The drone lands on two tube skids, and each needs a soft foot near either end: 8,000 a year.

Tube: 22.225 mm outside diameter, painted aluminium. The foot's centre is the datum. The tube is straight inward from there, and 31 mm outward it starts to bend upward with a 100 mm radius; the foot has to stay on the straight part. The tube's axis is to lie 24 mm above hard ground. The foot is pushed on from the leg's open end, so it has to pass bends of 66 and 100 mm radius on its way.

It may neither creep nor turn in use, without screws. A 5 g landing puts 466 N on each foot. It stands in mud, stubble, fertiliser and sun.

Only something that bends can travel round a 66 mm radius and then grip a straight tube, so the foot is a rubber sleeve. EPDM stands up to sun, water and fertiliser, and it is pressed around a core.

The bore is 21.5 mm, so the 22.2 mm tube stretches it by 3.4 %. That is its whole fastening. Soapy water helps it along the leg.

At 60 mm long it ends 1 mm short of the bend. A plain 48 mm cylinder would be stiff to push round the bends. I keep that diameter, which sets the 24 mm axis height, only on three ribs 13 mm wide. Between them the sleeve drops to 38 mm, where it can flex. The ribs also bite into soft ground. Their outer edges are rounded by 3 mm and the inner corners by 1.5 mm, so that the rubber does not start to tear there.

The part in build123d (millimetres):

```python
"""Foot. Ribbed rubber sleeve along z."""

from build123d import *

FOOT_D = 48
FOOT_WAIST = 38
FOOT_L = 60
FOOT_RIB = 13
FOOT_BORE = 21.5

step = (FOOT_L - FOOT_RIB) / 2
with BuildPart() as foot:
    with BuildSketch(Plane.XZ) as section:
        with Locations((FOOT_BORE / 2, 0)):
            Rectangle((FOOT_WAIST - FOOT_BORE) / 2, FOOT_L, align=(Align.MIN, Align.CENTER))
            with GridLocations(0, step, 1, 3):
                Rectangle((FOOT_D - FOOT_BORE) / 2, FOOT_RIB, align=(Align.MIN, Align.CENTER))
        fillet(section.vertices().group_by(Axis.X)[-1], 3)
        fillet([v for v in section.vertices() if abs(v.X - FOOT_WAIST / 2) < 0.01], 1.5)
    revolve(axis=Axis.Z)

result = foot.part
```
